Behind the front glass of a camera head there's a rolling zoom lens, and I want the space round its nose closed by a dark ring that also carries a small range sensor.

Measure from the lens's front shoulder, z = 0, forwards. The shoulder is 40 mm across; the nose is 36 mm and ends at z = 4. The ring is fixed to the shoulder and turns ±120° with the lens inside a fixed 56 mm bore. The front glass has a convex back of R155, its apex on the axis at z = 3.85. The sensor is 4 mm radially, 4.9 wide and 3 deep, with its edges rounded to 1 mm; it looks forwards, centred at radius 25, and its lead leaves to the rear.

It must keep stray light out of the lens and come off for service. Dry air, 25 a year.

Stray light and two tight gaps shape this ring. I turn it from black ABS bar, so the colour goes right through and no paint can flake in front of the lens.

It is 55 mm outside, which leaves 0.5 mm to the fixed bore as it rolls, and 36.04 mm inside to centre on the nose. At 4.8 mm thick it stays about 0.7 mm behind the glass, whose back is at z = 5.5 over the ring's inner edge.

The mouth opens as a short cone from 41 to 45 mm, with a step down to z = 3.4, so the nose stands slightly proud of the floor and the ring doesn't cut into the view.

One milled window, 5 mm wide and starting at radius 23, runs through the full thickness and out through the rim. The sensor is glued in it and its lead drops straight back. The hood itself sits on transfer tape on the shoulder, which lets go when it has to come off.

The part in build123d (millimetres):

```python
"""Lens hood. The lens's front shoulder, z = 0 in the brief, lies at z = 60.5 here; +z is forwards."""

from build123d import *

HOOD_MOUTH_D = 45
HOOD_STEP_D = 41
HOOD_CONE = 0.8
GLUE = 0.04
ZOOM_NOSE_D = 36
ZOOM_SHOULDER = 60.5
HOOD_D, HOOD_FRONT, HOOD_STEP_H = 55, 65.3, 0.6
RANGE_W = 5
RANGE_R = 23


def half_section(points):
    """Half the section of a round piece, from (radius, z) corners."""
    with BuildSketch(Plane.XZ) as section:
        Polygon(*points, align=None)
    return section.sketch


def range_window():
    with BuildSketch() as window:
        with Locations((-RANGE_R, 0)):
            RectangleRounded(2 * RANGE_W, RANGE_W, 1, align=(Align.MAX, Align.CENTER))
    return window.sketch


def hood_mouth():
    """A cone and a step down to the zoom block's nose: (radius, z)."""
    step, floor = HOOD_STEP_D / 2, HOOD_FRONT - HOOD_CONE - HOOD_STEP_H
    return [(HOOD_MOUTH_D / 2, HOOD_FRONT), (step, HOOD_FRONT - HOOD_CONE), (step, floor), ((ZOOM_NOSE_D + GLUE) / 2, floor)]


with BuildPart() as hood:
    revolve(half_section([((ZOOM_NOSE_D + GLUE) / 2, ZOOM_SHOULDER), (HOOD_D / 2, ZOOM_SHOULDER), (HOOD_D / 2, HOOD_FRONT), *hood_mouth()]), Axis.Z)
    extrude(Pos(0, 0, ZOOM_SHOULDER) * range_window(), HOOD_FRONT - ZOOM_SHOULDER, mode=Mode.SUBTRACT)

result = hood.part
```
